Behind one side opening of a cart run a winch's chain and clutch. The opening needs a removable cover that keeps hands and crop out.

The opening is 648.8 mm long and 468.4 mm high, between 50.8 mm square tubes. From its lower front corner:
- A 35 mm shaft comes out 96 mm back and 111 mm up. The bearing's turning ring round it, 46 mm across, reaches the frame's outer face. A set screw stands 2.4 mm out of the ring, in the cover's plane.
- The bearing's foot and pedestal reach the cover's plane, up to 81.5 mm high and 187 mm back. The pedestal alone is 51 mm high. A pad on it, from 10 to 182 mm back and up to 63.5 mm high, carries the foot, which runs only from 13 to 180 mm back and has its corners rounded to 14 mm.
- The chain wheel, 341 mm across, turns about the shaft's axis, 74 mm behind the frame's outer face.
- Tapped M6 tabs sit in the other three corners, 20 mm in from both edges. Their faces lie 3.9 mm behind the frame's outer face.

The cover goes on and off from outside with the winch in place; the shaft's handwheel is unscrewed first. It stands in sun and spray. 100 a year, without press tools.

A flat sheet this large would drum and flex, so I fold a 15 mm lip along all four edges. That lets 0.91 mm DC01 do. The pan leaves 2 mm to the tubes all round, and its face sits 3 mm inside the frame's.

The cut-out should follow what comes through and no more, since this is a guard. A 30 mm radius round the shaft clears the turning ring by 7 mm and its set screw by 4.5 mm. Below it, the front corner is cut away in steps that follow foot, pad and pedestal: 85 mm up at first, only 68 mm from 178 mm back onward, and only 55 mm from 186 mm to the cut's end at 191 mm. That clears all three by 3 to 5 mm. The lips stop short of the cut.

Without the steps, a cut 85 mm high all along would let a finger in behind the bearing's foot, through a hole 34 mm high and, round the foot's corner, 14 mm wide. The chain wheel turns 71 mm behind the cover, where ISO 13857 asks for 120 mm behind a slot over 12 mm wide. The steps leave gaps under 6 mm there, behind which 10 mm is enough.

In front of the foot there is a hole as high and up to 12.7 mm wide. The cover can't close it, since the pad reaches into the cover's plane only 10 mm from the front tube. So I ask the frame's designer for a 3 mm plate, 9 mm wide and 40 mm high, welded upright to the pedestal and the front tube, 5 mm behind the cover. It leaves about 4 mm beside the foot. Until that plate is in, a finger still gets in at this end, and the winch must not run.

Three 7.6 mm holes take the M6 screws, with play for a welded frame. Laser cutting and folding need no tool of their own at this number. Paint protects the thin sheet.

The model, in FreeCAD:

```python
"""Far arch panel. The origin is the middle of the opening, on the cover's outer face; +x is back, +y up and +z into the cart. The cut is drawn at +x, and the last step mirrors it to the front."""

import math
import FreeCAD as App
import Part
from FreeCAD import Vector

SKIN = 0.91
LIGHT = 4.76
THICK = 12.7
TUBE = 50.8
CLEAR = {6: 6.6, 8: 9, 10: 11, 14: 15.5}
BEND_R = {SKIN: 1.3, LIGHT: 5}
BOX_L, BOX_W, FLOOR_Z = 1450, 570, 270  # the box is as high as it is wide
DECK_Z = FLOOR_Z + TUBE
STILE_L, BAY_L = BOX_W - 2 * TUBE, (BOX_L - 3 * TUBE) / 2
PANEL_GAP = 2
PANEL_LIP = 15
LIP_SHORT = 42
TAB_HOLE = 20
ARCH_R = 145
FAR_ARCH_R, FAR_ARCH_STEPS = 30, ((82, 26), (90, 43), (95, 56))  # close round the far bearing, and behind its foot, pad and pedestal: each step's way back and down from the shaft
DRUM_X = 147
BLOCK_H = 47.6
BLOCK_Z = DECK_Z + TUBE + THICK
DRUM_Z = BLOCK_Z + BLOCK_H
Z = Vector(0, 0, 1)


def polar(radius, degrees):
    return (radius * math.cos(math.radians(degrees)), radius * math.sin(math.radians(degrees)))


def rounded_plate(length, width, radius, corner):
    """A plate of the skin's thickness with rounded corners, from its low corner."""
    plate = Part.makeBox(length, width, SKIN, corner)
    upright = [e for e in plate.Edges if e.BoundBox.ZLength > SKIN / 2]
    return plate.makeFillet(radius, upright)


LIP_BACK = PANEL_GAP + BEND_R[SKIN] + SKIN  # from the frame to where a lip's bend begins
ARCH_AT = (TUBE + BAY_L / 2 - DRUM_X, DRUM_Z - FLOOR_Z - BOX_W / 2)


def far_arch():
    """The solids that cut the arch out of the face."""
    cuts = []
    for back, down in FAR_ARCH_STEPS:  # behind the foot they leave no gap wide enough for a finger; in front the frame's plate must close it
        corner = Vector(ARCH_AT[0] - back, ARCH_AT[1] - down - ARCH_R, 0)
        cuts.append(rounded_plate(2 * ARCH_R, ARCH_R, 6, corner))
    x, y = ARCH_AT
    right, left = Vector(x + FAR_ARCH_R, y, 0), Vector(x - FAR_ARCH_R, y, 0)
    drop = Vector(0, -2 * FAR_ARCH_R, 0)
    outline = Part.Wire([
        Part.Arc(right, Vector(x, y + FAR_ARCH_R, 0), left).toShape(),
        Part.LineSegment(left, left + drop).toShape(),
        Part.LineSegment(left + drop, right + drop).toShape(),
        Part.LineSegment(right + drop, right).toShape(),
    ])
    cuts.append(Part.Face(outline).extrude(Z * SKIN))
    return cuts


def panel_lips():
    """Each lip: the way it faces in degrees, how far out the frame is, and where it starts and ends along that edge."""
    long, short = BAY_L / 2 - LIP_SHORT, STILE_L / 2 - LIP_SHORT
    arch_top = ARCH_AT[1] + FAR_ARCH_R
    arch_side = ARCH_AT[0] - max(back for back, down in FAR_ARCH_STEPS)
    return [(0, BAY_L / 2, arch_top + 20, short), (90, STILE_L / 2, -long, long),
            (180, BAY_L / 2, -short, short), (270, STILE_L / 2, -long, arch_side - 35)]


def panel_face():
    length, width = BAY_L - 2 * LIP_BACK, STILE_L - 2 * LIP_BACK
    face = rounded_plate(length, width, 3, Vector(-length / 2, -width / 2, 0))
    for x in (-BAY_L / 2 + TAB_HOLE, BAY_L / 2 - TAB_HOLE):
        for y in (-STILE_L / 2 + TAB_HOLE, STILE_L / 2 - TAB_HOLE):
            face = face.cut(Part.makeCylinder(CLEAR[6] / 2 + 0.5, SKIN + 2, Vector(x, y, -1)))
    for cut in far_arch():
        face = face.cut(cut)
    return face


def folded_lip(edge, out):
    """The section of a lip with its bend; edge is the foot of its outer side."""
    def at(x, z):
        return edge + out * x + Z * z

    inner = BEND_R[SKIN]
    outer = inner + SKIN
    outer_mid = outer * (1 - math.sqrt(0.5))
    inner_mid = outer - inner * math.sqrt(0.5)
    return Part.Face(Part.Wire([
        Part.LineSegment(at(-PANEL_LIP, 0), at(-outer, 0)).toShape(),
        Part.Arc(at(-outer, 0), at(-outer_mid, outer_mid), at(0, outer)).toShape(),
        Part.LineSegment(at(0, outer), at(0, PANEL_LIP)).toShape(),
        Part.LineSegment(at(0, PANEL_LIP), at(-SKIN, PANEL_LIP)).toShape(),
        Part.LineSegment(at(-SKIN, PANEL_LIP), at(-SKIN, outer)).toShape(),
        Part.Arc(at(-SKIN, outer), at(-inner_mid, inner_mid), at(-outer, SKIN)).toShape(),
        Part.LineSegment(at(-outer, SKIN), at(-PANEL_LIP, SKIN)).toShape(),
        Part.LineSegment(at(-PANEL_LIP, SKIN), at(-PANEL_LIP, 0)).toShape(),
    ]))


def panel():
    pan = panel_face()
    for angle, reach, start, end in panel_lips():
        out = Vector(*polar(1, angle), 0)
        edge = out * (reach - PANEL_GAP) + Z.cross(out) * end
        lip = folded_lip(edge, out).extrude(out.cross(Z) * (end - start))
        pan = pan.fuse(lip).removeSplitter()
    return pan


result = panel().mirror(Vector(0, 0, 0), Vector(1, 0, 0))
Part.show(result)
```
